A small jet aircraft needs a removable cover over its engine, part of the body's outer surface. Take the front edge of the opening, on the engine's axis, as datum. The opening is 270 mm long. Its side seams run 9 mm above the axis at the front and 5 mm below it at the rear, 174 and 218 mm apart, and the arched surface crowns 63 mm above the axis at the front and 88 mm at the rear, bowing up to some 2 mm above a straight line between the two. M3 threads in the body await it on both sides, 25 mm aft at 17 mm above the axis and 250 mm aft at 7 mm above. Their axes meet the outer surface there squarely, and their seats lie 3 mm under it. The 97 mm engine has a screw head 53 mm above its axis. At 220 km/h suction may reach 2.3 kPa. Another cover adjoins at the rear. Two a year are required.

Suction of 2.3 kPa on about 0.053 m² lifts the cover with some 122 N, or 30 N at each of four screws. That is little for M3, but a thin arch would flutter between them.

I print it in PA12 with a 1.2 mm skin and three hoops inside, each 1.6 mm thick and reaching 6 mm in from the outer surface. They stand near both ends and in the middle, and stay well clear of the screw head over the engine. A sheet rolled to a cone could follow the crown's rise of 25 mm, but not its bow, which stands some 2 mm above a straight line between the ends.

The edges keep 0.3 mm from their neighbours, so paint does not jam them. Under each screw the skin thickens to a 3 mm pad, 10 mm across, and the head sits 1.4 mm deep.

The model, in FreeCAD:

```python
"""Engine hatch, in the aircraft's axes: x to the left, y aft from the nose, z up. The brief's datum, the opening's front edge on the engine's axis, lies at (0, 640, 86)."""

import math
import FreeCAD as App
import Part
from FreeCAD import Vector

HUMP = [(320, 86, 0, 50, -4), (400, 98, 0, 94, -4), (470, 103, 0, 113, -4), (560, 107, 0, 134, -4), (640, 110, 0, 149, -4), (770, 117, 0, 163, -4),
        (880, 122, 0, 173, -4), (980, 124, 0, 174, -4), (1070, 124, -2, 164, -6), (1166, 123, -6, 148, -9), (1176, 123, -6, 146, -9)]
ROUND = (0.62, 0.95, 0.62)  # fullness of a quarter section
SKIN = 1.2
RIM = 6
GAP = 0.3
HATCH_Y, SPLIT_Y, TAIL_Y = 640, 910, 1166  # cross seams; the first two run on round the belly
HATCH_EDGE = [(HATCH_Y, 95), (810, 95), (880, 87), (1000, 62), (TAIL_Y, 56)]  # y, z of the hatches' lower seam
PAD = 3
BOSS_D = 10
HEAD_SUNK = 1.4


def steps(a, b, n): return [a + (b - a) * k / n for k in range(n + 1)]


def both(*places):
    return [(Vector(s * p.x, p.y, p.z), Vector(s * n.x, n.y, n.z)) for s in (1, -1) for p, n in places]


def block(x0, x1, y0, y1, z0, z1):
    return Part.makeBox(x1 - x0, y1 - y0, z1 - z0, Vector(x0, y0, z0))


def peg(d, z0, z1, at):
    p, normal = at
    return Part.makeCylinder(d / 2, z1 - z0, p + normal * z0, normal)


def fair(rows, t):
    """The row at t on smooth curves through the given rows; t is the first column."""
    def slope(k):
        a, b, c = rows[max(k - 1, 0)], rows[k], rows[min(k + 1, len(rows) - 1)]
        p, q = b[0] - a[0], c[0] - b[0]
        return [((v - u) / p * q + (w - v) / q * p) / (p + q) if p and q else (w - u) / (p + q) for u, v, w in zip(a, b, c)]
    k = max([0] + [i for i in range(len(rows) - 1) if rows[i][0] <= t])
    h = rows[k + 1][0] - rows[k][0]
    f = (t - rows[k][0]) / h
    return [(1 + 2 * f) * (1 - f) ** 2 * a + f * (1 - f) ** 2 * h * p + f * f * (3 - 2 * f) * b + f * f * (f - 1) * h * q
            for a, b, p, q in zip(rows[k], rows[k + 1], slope(k), slope(k + 1))]


def quarter(w, mid, top, full=ROUND):
    return [(0, top), (full[0] * w, top), (full[1] * w, mid + full[2] * (top - mid)), (w, mid)]


def bezier(q, t):
    return q[0] * (1 - t) ** 3 + q[1] * (3 * t * (1 - t) ** 2) + q[2] * (3 * t * t * (1 - t)) + q[3] * t ** 3


def pod(rows, wall=0):
    """A smooth body along y through rows, or with a wall the room in it."""
    sections = []
    for y in steps(rows[0][0] - 8, rows[-1][0] + 8, 3 * len(rows)):
        r, ahead = fair(rows, y), fair(rows, y + 1)
        w, top, keel = (r[k] - s * wall * math.hypot(1, ahead[k] - r[k]) for k, s in ((1, 1), (3, 1), (4, -1)))
        edges = []
        for z, way in ((max(top, r[2] + 1), 1), (min(keel, r[2] - 1), -1)):
            q = [Vector(u * way, y, v) for u, v in quarter(w, r[2], z)]
            half = [bezier(q, t) for t in steps(0, 1, 4)]
            curve = Part.BSplineCurve()
            curve.interpolate(Points=[Vector(-p.x, y, p.z) for p in half[:0:-1]] + half,
                              Parameters=[float(k) for k in range(9)])
            edges.append(curve.toShape())
        sections.append(Part.Wire(edges))
    return Part.makeLoft(sections, True, False, False, 8)


def on_pod(rows, y, z):
    """The point on the left side of a body at y and z, and the normal there, pointing out."""
    def at(y, t):
        r = fair(rows, y)
        return bezier([Vector(u, y, v) for u, v in quarter(r[1], r[2], r[3])], t)
    t = min(steps(0, 1, 200), key=lambda t: abs(at(y, t).z - z))
    normal = (at(y, t + 0.01) - at(y, t - 0.01)).cross(at(y + 1, t) - at(y - 1, t))
    normal.normalize()
    return at(y, t), normal


def between(y0, y1):
    return block(-500, 500, y0, y1, -200, 300)


def hatch_z(y):
    return fair(HATCH_EDGE, y)[1]


COVER_SCREWS = both(*[on_pod(HUMP, y, hatch_z(y) + 8) for y in (HATCH_Y + 25, SPLIT_Y - 20)])


def pads():
    return [peg(BOSS_D, -PAD, 2, p) for p in COVER_SCREWS]


def screw_seats():
    return [peg(6.4, -HEAD_SUNK, 3, p).fuse(peg(3.4, -PAD - 1, 0, p)) for p in COVER_SCREWS]


def above_hatch_edge(lift, y0, y1):
    points = [Vector(-200, y, hatch_z(min(max(y, HATCH_Y), TAIL_Y)) + lift) for y in steps(HATCH_Y - 20, TAIL_Y + 40, 16)]
    edge = Part.BSplineCurve()
    edge.interpolate(points)
    a, b = points[0], points[-1]
    up = Vector(0, 0, 200)
    outline = Part.Wire([edge.toShape(), *Part.makePolygon([b, b + up, a + up, a]).Edges])
    return Part.Face(outline).extrude(Vector(400, 0, 0)).common(between(y0, y1))


y0 = HATCH_Y
y1 = SPLIT_Y + GAP / 2

outside, room = pod(HUMP), pod(HUMP, SKIN)
inside_rim = pod(HUMP, RIM)
hoops = [block(-150, 150, y - 0.8, y + 0.8, hatch_z(y) + 18, 200).cut(inside_rim) for y in (y0 + 8, y1 - 20, (y0 + y1) / 2)]
cover = outside.common(above_hatch_edge(GAP, y0 + GAP, y1 - GAP))
cover = cover.cut(room.cut(hoops + pads()))
cover = cover.cut(screw_seats())

result = cover.removeSplitter()
Part.show(result)
```
